When the installer opens the rear of this mains sensor, he must reach the terminals and nothing else live. Design the barrier in front of the board.

Datum: mid-width, foot of the body's front; y back, z up. The body is about 25.1 wide inside at y 50. Its floor is at z 12.1 at y 38. At mid-width a boss, 7.7 wide, hangs down to z 77 just in front of the bulkhead. A bulkhead crosses at y 52.5 above z 75.4. Low ribs stand at the walls, inward to x ±8.7 and up to z 16.8.

The board lies at x 8 to 9.6. Its rear edge is at y 36.5 up to z 34, then slopes to y 50.7 at z 46 and goes straight up. A 5 mm tab at z 23 sticks out 1.5. The terminal block, x -3 to 8 and 15.3 high, passes rearward at z 60 on a tongue of the board. The cable comes up from below, behind the barrier.

A sliding clip, 24.6 wide, has its upper face on the 45° plane z = y - 26.4, from y 44.6 to 54.5 when home, and must not lift off its seat. The cable's spigot, 17.6 across, rises through the clip's middle and reaches forward to y 39.3. 30,000 yearly.

The barrier touches mains parts, so it is flame-retardant polycarbonate, moulded between two plates with a stepped parting.

It is a 1.5 mm plate, 24.8 mm wide, cranked to follow the board's rear edge. Low down it stands at y 36.5, which leaves the cable room to rise; from z 45 it stands at y 50.7. Its top reaches z 76.6 and overlaps the bulkhead's edge by 1.2 mm, with 0.3 mm between them.

An opening of 12.9 x 15.6 mm lets the block and the board's tongue through. A slot of 1.9 x 6.2 takes the tab, where the shield is bonded. The lower corners are cut away for the ribs.

Two guides, 1.6 mm thick at x ±10.9, reach back over the clip. Their lower edges are cut at 45°, 0.3 mm above it: it slides freely but can't leave its seat.

CAD program (CadQuery, mm):

```python
"""Terminal shield."""

import cadquery as cq

WIDTH = 30
DEPTH = 67
HALF = WIDTH / 2
WALL, THIN = 2, 1.5
CORE_DRAFT = 0.5
PLAY, SEAM, SLACK = 0.2, 0.1, 0.3  # SLACK where a board's thickness or two spacings add up
FLOOR = 11.8
ROOM_R = 2.5
BULKHEAD_Y = 52.5
STUD_X, STUD_Z = 10, 15.5
RIB_T = 1.8
BOARD_X = 8
BOARD_T = 1.6
TAB_W = 5
BOARD_R = 0.6
REAR_TAB = 23
SHIELD_Y = BULKHEAD_Y - THIN - SLACK
SHIELD = [(36.5, FLOOR + 0.5), (36.5, 33), (SHIELD_Y, 45), (SHIELD_Y, 76.6)]  # its front face
SHIELD_W, GUIDE_X, GUIDE_TOP = 24.8, 10.9, 29.5  # two guides keep the entry clip on its seat
TERMINAL_AT = (48, 60)
TERMINAL_SIZE = (11, 18, 15.3)
SWIVEL = 15
ENTRY = cq.Plane(origin=(0, DEPTH - SWIVEL, SWIVEL), xDir=(1, 0, 0), normal=(0, -1, 1))
SOCKET_L = 6
CLIP_T = 1.5


def rearward(y, z=0):
    """A workplane across the body that faces the rear."""
    return cq.Workplane(cq.Plane(origin=(0, y, z), xDir=(-1, 0, 0), normal=(0, 1, 0)))


high, _, wide = TERMINAL_SIZE
low, knee, shoulder, top = SHIELD
rib_top = STUD_Z + RIB_T / 2 + 4 * PLAY

# Cranked plate with openings for the terminals, the board's tab and the housing's ribs
plate = (
    cq.Workplane("YZ")
    .polyline([
        *SHIELD,
        (top[0] + THIN, top[1]),
        (shoulder[0] + THIN, shoulder[1] - 0.7),
        (knee[0] + THIN, knee[1] - 0.7),
        (low[0] + THIN, low[1]),
    ])
    .close()
    .extrude(WIDTH, both=True)
)
outline = (
    rearward(0, (low[1] + top[1]) / 2)
    .rect(SHIELD_W, top[1] - low[1])
    .extrude(DEPTH)
    .edges("|Y")
    .fillet(ROOM_R)
)
terminals = (
    rearward(0)
    .center((high - BOARD_T) / 2 - BOARD_X, TERMINAL_AT[1])
    .rect(high + BOARD_T + SLACK, wide + SLACK)
    .extrude(DEPTH)
)
tab = (
    rearward(0)
    .center(-BOARD_X - BOARD_T / 2, REAR_TAB)
    .rect(BOARD_T + SLACK, TAB_W + 2 * BOARD_R)
    .extrude(DEPTH)
)
ribs = (
    rearward(0)
    .rarray(WIDTH, 1, 2, 1)
    .rect(2 * (HALF - STUD_X + THIN), 2 * rib_top)
    .extrude(DEPTH)
)
shield = plate.intersect(outline).cut(terminals).cut(tab).cut(ribs)

# Guides over the entry clip
above_clip = (
    cq.Workplane(ENTRY)
    .workplane(offset=SOCKET_L + CLIP_T + SLACK)
    .rect(2 * DEPTH, 2 * DEPTH)
    .extrude(DEPTH)
)
guides = (
    rearward(low[0] + THIN, (rib_top + GUIDE_TOP) / 2)
    .rarray(2 * GUIDE_X, 1, 2, 1)
    .rect(THIN + SEAM, GUIDE_TOP - rib_top)
    .extrude(BULKHEAD_Y + WALL - low[0] - THIN, taper=CORE_DRAFT)
    .intersect(above_clip)
)

result = shield.union(guides)
```
